A racing quadcopter carries its battery under the frame, pulled up by an elastic strap. Something has to lie between the two.

- Battery: about 70 x 18 x 13 mm, soft-cased, 30 to 45 g. It lies lengthwise and must not slide or be dented.
- Frame: the flat undersides of four arms, 6.4 mm wide, that meet in an X at the centre.
- Two screw heads, 3.5 mm across and 1.3 mm high, stand out below the frame, 3.6 mm to either side of the centre across the battery. A hex key must reach them with the part in place.
- Four more heads of the same size stand 17.5 mm from the centre on the arms' lines.
- The battery takes the first knock in every landing, outdoors and in dust.
- Yearly need: 300.

A soft-cased battery needs a yielding bed that also grips, so the part is foam, cut from self-adhesive sheet to a program and stuck to the arms. No die is needed.

It is 5 mm thick. The screw heads stand out 1.3 mm, which leaves 3.7 mm for the foam to give before the battery meets them.

At 30 x 18 mm it is as wide as the battery and passes between the four outer heads. A slot 4 mm wide and 11.2 mm long surrounds the two middle heads, so they don't press into the foam and a key can reach them. The corners have a 4 mm radius, which is less likely to peel than a sharp corner.

The part in CadQuery (millimetres):

```python
"""Battery pad."""

import cadquery as cq

PAD_L, PAD_W, PAD_T, PAD_R, PAD_HOLE_D = 30, 18, 5, 4, 4  # battery pad
INNER_BOLT_Y = 3.6

result = (
    cq.Workplane("XY")
    .rect(PAD_L, PAD_W)
    .extrude(PAD_T)
    .edges("|Z")
    .fillet(PAD_R)
    .cut(
        cq.Workplane("XY")
        .slot2D(2 * INNER_BOLT_Y + PAD_HOLE_D, PAD_HOLE_D, 90)
        .extrude(PAD_T)
    )
)
```
